A robot's lifting shaft runs through a ball nut that spins in a fixed bearing ring. At the bottom of the stroke a collar on the shaft comes down over the nut, and must land on something that doesn't turn.

Heights from the bearing ring's top face:
- Ring: flange Ø86, 7 mm thick, with six Ø5.5 holes on a 75 mm circle, the first at 30°. M5 screws pass through it into the support below.
- Nut: Ø47, turning, up to 31 mm.
- Shaft: Ø25, sliding and turning.
- A rubber ring, Ø40 outside and Ø27 inside, needs a flat seat at 36 mm.
- Landing force: 2,340 N from the drive and 214 N of weight, about 2,550 N.
- A cover leaves Ø53.8 free round the top.

Some grease, indoors. 600 a year.

The job is a fixed bridge over a spinning nut. A hat shape turned from 6061 aluminium does it in one piece.

Inside, the hat is bored 48 and is 32 mm high, which clears the nut by 0.5 mm at the side and 1 mm on top. The outside is Ø52, inside the cover's Ø53.8. The 2 mm wall has 314 mm² of section, so 2,550 N gives only 8 MPa.

The top is 4 mm thick and works harder. The rubber presses about 7 mm inside the wall, which bends the top. I estimate at most 150 MPa at the edge of its hole, a little over half the alloy's yield. Its Ø27 hole lets the shaft pass.

The brim is Ø90 and 4 mm thick. The bearing ring's own M5 screws hold it through six Ø5.5 holes, so it needs no extra fixings. A lip 2 mm deep fits round the Ø86 flange and centres the cap on the shaft.

The model, in build123d:

```python
"""Nut cap. Stands still over the turning screw nut, and carries the bumper that ends the stroke."""

import math
from build123d import *

LEAD_IN = 0.5
CLEAR = {3: 3.4, 4: 4.5, 5: 5.5, 6: 6.6, 8: 9}


def circle_of(diameter, count, start=0):
    angles = [math.radians(start + 360 * k / count) for k in range(count)]
    return [(diameter / 2 * math.cos(a), diameter / 2 * math.sin(a)) for a in angles]


RING_FLANGE_D = 86
RING_SCREWS = circle_of(75, 6, 30)
NUT_CAP_D, NUT_CAP_BORE, NUT_CAP_FLANGE_D, NUT_CAP_T, NUT_CAP_H, NUT_CAP_LIP, QUILL_PASS = 52, 48, 90, 4, 36, 2, 27
DOWN = (Align.CENTER, Align.CENTER, Align.MAX)


def on(points, z=0):
    """Places on a face that looks up."""
    return [Pos(x, y, z) for x, y in points]


def drill(places, d, depth):
    with Locations(*places):
        Cylinder(d / 2, depth, align=DOWN, mode=Mode.SUBTRACT)


def section(points, breaks=(), size=LEAD_IN):
    """A closed outline in the XZ plane, with the corners numbered in breaks chamfered."""
    with BuildSketch(Plane.XZ) as outline:
        with BuildLine():
            Polyline(*broken(points, breaks, size), close=True)
        make_face()
    return outline.sketch


def broken(points, breaks, size=LEAD_IN):
    out = []
    for k, p in enumerate(points):
        beside = (points[k - 1], points[(k + 1) % len(points)])
        out += [tuple(a + (b - a) * size / math.dist(p, q) for a, b in zip(p, q)) for q in beside] if k in breaks else [p]
    return out


NUT_CAP_SECTION = [(RING_FLANGE_D / 2, -NUT_CAP_LIP), (NUT_CAP_FLANGE_D / 2, -NUT_CAP_LIP), (NUT_CAP_FLANGE_D / 2, NUT_CAP_T), (NUT_CAP_D / 2, NUT_CAP_T), (NUT_CAP_D / 2, NUT_CAP_H),
                   (QUILL_PASS / 2, NUT_CAP_H), (QUILL_PASS / 2, NUT_CAP_H - NUT_CAP_T), (NUT_CAP_BORE / 2, NUT_CAP_H - NUT_CAP_T), (NUT_CAP_BORE / 2, 0), (RING_FLANGE_D / 2, 0)]
NUT_CAP_BREAKS = (0, 2, 4)

with BuildPart() as cap:
    revolve(section(NUT_CAP_SECTION, NUT_CAP_BREAKS), Axis.Z)
    drill(on(RING_SCREWS, NUT_CAP_T), CLEAR[5], NUT_CAP_T)

result = cap.part
```
